Six arms of a drone each rest in a lower clamp half, and this is the outer one. Its datum is the top of the 2 mm floor plate, which has 3.4 mm holes 16 mm either side of the arm and another 2 mm outboard of the clamp's middle. The 25 mm tube's axis passes 25.2 mm above the datum at the middle and rises 6° outwards; a 3.4 mm hole in the tube's underside lines up with the plate's third hole. The upper half's ears end 28 mm above the datum on the left and 24 mm on the right, looking outwards, and M3 screws come down through them at ±16 mm. A hard landing lifts the tube with up to 1.05 kN, or twists it with 14 N m, which a second clamp of the same grip, 60 mm further in, helps to hold. The yearly need is 240, for outdoor use.

The sloping seat has to hold a thin tube without marking it, so I mill the saddle from 6061-T6 in two set-ups, as a block 10 × 40 × 26 mm. The seat is cut at the tube's 6° and at its full 25 mm diameter.

The ears end at 26 and 22 mm, which leaves a 2 mm gap under each ear of the upper half. The screws therefore squeeze the tube and not the ears. At 1.5 kN a screw and a friction of 0.15, the grip is 2 × 0.15 × 3,000 × 12.5 = 11 N m, so the two clamps together hold 22 N m against 14 N m. The 4 mm step also lets the upper half fit only one way round.

Each M3 thread runs right through, so it takes the plate's screw from below and the clamp's from above. A 2.98 mm hole grips a 3 mm dowel that enters both plate and tube. Because it sits 2 mm off the middle, the saddle cannot be fitted with its slope reversed.

CAD program (build123d, mm):

```python
"""Outer saddle."""

import math
from build123d import *

def sin(degrees):
    return math.sin(math.radians(degrees))


def cos(degrees):
    return math.cos(math.radians(degrees))


def tan(degrees):
    return math.tan(math.radians(degrees))


def grid(xs, ys):
    return [(x, y) for x in xs for y in ys]


def both(size):
    return (size, -size)


DOWEL_PRESS = 0.02
LEG_STATION = 260  # along the arm
LEG_SPLAY = 31  # from the vertical
LEG_REACH = 500  # from the arm's axis to the centre of the foot
FOOT_R = 13
DIHEDRAL = 6
ARM_Z = FOOT_R + LEG_REACH * cos(LEG_SPLAY) - LEG_STATION * sin(DIHEDRAL)  # where the arms' axes meet
ARM_D = 25
PLATE_T = 2
LOWER_Z = 404
FRAME_GAP = 44  # between the plates
FLOOR_Z = LOWER_Z + PLATE_T
UPPER_Z = FLOOR_Z + FRAME_GAP
INNER_R = 100  # the two root clamps of each arm
OUTER_R = 160
ROOT_T = 10
ROOT_W = 40
ROOT_SCREW_Y = 16
ROOT_LOW = 20
ROOT_HIGH = 26
ROOT_STEP = 4  # one ear of each half is lower, so that a cap fits one way round only
DOWEL_X = 2  # off the saddle's middle, and into the lower plate: a saddle fits one way round only
DOWEL_D = 3
CUT = Mode.SUBTRACT


def rod(d, z0, z1, at=((0, 0),), plane=Plane.XY, mode=Mode.ADD):
    with Locations(*[plane.location * Pos(x, y, (z0 + z1) / 2) for x, y in at]):
        Cylinder(d / 2, abs(z1 - z0), mode=mode)


def bore(d, z0, z1, at=((0, 0),), plane=Plane.XY):
    rod(d, z0, z1, at, plane, CUT)


def block(xs, ys, zs, mode=Mode.ADD, plane=Plane.XY):
    with Locations(plane.location * Pos(*(sum(span) / 2 for span in (xs, ys, zs)))):
        Box(*(abs(a - b) for a, b in (xs, ys, zs)), mode=mode)


def axis_z(radius):
    return ARM_Z + radius * tan(DIHEDRAL)


ROOT_CLAMPS = {  # height, and the tube's axis over the face that lies on the plate
    "inner_saddle": (ROOT_LOW, axis_z(INNER_R) - FLOOR_Z),
    "outer_saddle": (ROOT_HIGH, axis_z(OUTER_R) - FLOOR_Z),
    "inner_cap": (ROOT_HIGH, UPPER_Z - axis_z(INNER_R)),
    "outer_cap": (ROOT_LOW, UPPER_Z - axis_z(OUTER_R)),
}


def root_clamp(height, axis, low_ear):
    """Half of a split clamp; its seat rises along +x by the arms' dihedral."""
    block(both(ROOT_T / 2), both(ROOT_W / 2), (0, height))
    with BuildSketch(Plane((0, 0, axis), x_dir=(-sin(DIHEDRAL), 0, cos(DIHEDRAL)), z_dir=(cos(DIHEDRAL), 0, sin(DIHEDRAL)))) as seat:
        SlotCenterPoint((ARM_D / 2, 0), (0, 0), ARM_D)
    extrude(seat.sketch, ROOT_T, both=True, mode=CUT)
    block(both(ROOT_T), (0, low_ear * ROOT_W), (height - ROOT_STEP, height), CUT)


name = "outer_saddle"

height, axis = ROOT_CLAMPS[name]
with BuildPart() as saddle:
    root_clamp(height, axis, -1)
    bore(3, 0, height, grid((0,), both(ROOT_SCREW_Y)))
    bore(DOWEL_D - DOWEL_PRESS, 0, height, [(DOWEL_X, 0)])

result = saddle.part
```
